- Thin link between two ball sockets in a classroom robot. Two run side by side, and all six in a robot must match within 0.2 mm between ball centres.
- Datum: the lower ball's centre. The upper ball's centre lies 174 mm away.
- Each socket has an M5 thread, 10.2 deep, opening 22 mm from its ball's centre. Sockets can be had with right- or left-hand thread.
- Length is set on a jig that holds both sockets, then fixed with thread lock.
- In work the load is small, about 14 N along the link at servo stall. The worst case is a pupil's hand: 100 N across the middle, with no bend left.
- Weight counts, as the servos carry it. 150 a year.

The hand decides the section. With 100 N in the middle of 174 mm, the moment is 4350 N mm. A 5 mm bar has 12.3 mm³, so it sees 354 MPa. 6061 would stay bent; 7075-T6, yielding near 500, springs back. A 4 mm bar would reach 690. Steel would also do, at nearly three times the 8 g.

Five millimetres is also the thread's size, so the rod is a length of drawn bar with no turned steps: faced to 146, chamfered 0.6 and threaded for 10 at each end. With 8 engaged in each socket, 146 + 2 × 14 gives the 174.

One end is right-hand and the other left-hand. Turning the rod then moves both sockets together, 1.6 mm a turn, while the jig holds them; 0.2 mm is an eighth of a turn. Each socket has 2.2 of spare depth for adjustment.

CAD program (CadQuery, mm):

```python
"""Rod, standing along z. z = 0 is its lower end, 14 above the lower ball's centre."""

import cadquery as cq

SHANK_L = 22
LINK_L = 174
ROD_D = 5
ROD_ENGAGED = 8
ROD_CHAMFER = 0.6
ROD_L = LINK_L - 2 * (SHANK_L - ROD_ENGAGED)

result = (
    cq.Workplane("XY")
    .circle(ROD_D / 2)
    .extrude(ROD_L)
    .edges("%CIRCLE")
    .chamfer(ROD_CHAMFER)
)
```
